On the motor side of a small tilting camera, one shaft joins camera, bearings and motor rotor. Distances are along the tilt axis from the aircraft's middle plane. The camera ends in a face at 15.4 with a 2.5 mm reamed hole, open to a depth of 5 mm or more. Two 3 x 7 x 3 mm bearings sit side by side in the fixed yoke from 16.4 to 22.4, against a shoulder at 16.4. Outside them the rotor's hub, with a 2.98 mm bore, occupies 22.7 to 23.8, where a magnet closes the end. The camera is already between the yoke's arms when the shaft goes in from outside, through the bearings. The shaft must turn the camera with 0.008 N m, carry 1 N sideways and keep the camera from moving toward the middle. Yearly need: 200,000.

Because it enters through the bearings, every step on the camera's side must be no larger than their 3 mm bore. The peg is therefore 2.52 mm, pressed 5 mm deep into the 2.5 mm hole until a shoulder meets the camera's face. At 0.008 N m its shear stress is under 3 MPa.

The bearing seat is 2.98 mm, which leaves 0.02 mm for bonding the inner rings. Next to it stands a collar, 4.2 mm across and 0.3 mm thick. It rests on the outer bearing's inner ring and stops the camera from moving inward, and on its other side it stops the rotor. The rotor's seat is 3.0 mm, a press fit of 0.02 mm.

The piece is 13.4 mm long, turned from both ends up to the collar in free-cutting stainless steel, and its seats are ground. Both ends are chamfered to start the presses.

The part in build123d (millimetres):

```python
"""Tilt shaft."""

from build123d import *

PRESS, GLUE = 0.02, 0.02  # interference of a press fit, play of a bonded bearing seat
DRUM_X = (16, 25)
GIMBAL_BEARING = (3, 4.3, 5.7, 7, 3)  # 683
GIMBAL_BEARINGS_X = (16.4, 19.4, -17.7)
CAMERA_X = (-13.4, 12)


def spot(axis, t, a, b):
    """A point t along the axis; a and b are the other two coordinates in the order x, y, z."""
    return Vector({"x": (t, a, b), "y": (a, t, b), "z": (a, b, t)}[axis])


def turned(axis, at, *steps):
    """A round body through steps (t, diameter)."""
    a, b = at
    points = [spot(axis, steps[0][0], a, b), *(spot(axis, t, a + d / 2, b) for t, d in steps), spot(axis, steps[-1][0], a, b)]
    return Solid.revolve(Face(Wire.make_polygon(points)), 360, Axis(points[0], spot(axis, 1, 0, 0)))


TILT_TUBE_END = GIMBAL_BEARINGS_X[1] + GIMBAL_BEARING[4]
TILT_ROTOR_X = (18.4, 23.8)
NECK_X = DRUM_X[0] - 0.6
SHAFT_PEG = 2.5
TILT_COLLAR_T = 0.3


def tilt_shaft_steps():
    """Its peg is pressed into the camera up to the shoulder; the rotor is pressed on up to the collar."""
    (d, collar, *_), x0, x1, seat = GIMBAL_BEARING, CAMERA_X[1] - 1.6, TILT_ROTOR_X[1], TILT_TUBE_END + TILT_COLLAR_T
    return [(x0, SHAFT_PEG - 0.6), (x0 + 0.3, SHAFT_PEG + PRESS), (NECK_X, SHAFT_PEG + PRESS), (NECK_X, d - GLUE), (TILT_TUBE_END, d - GLUE), (TILT_TUBE_END, collar - 0.1),
            (seat, collar - 0.1), (seat, d), (x1 - 0.2, d), (x1, d - 0.4)]


with BuildPart() as shaft:
    add(turned("z", (0, 0), *tilt_shaft_steps()))

result = shaft.part
```
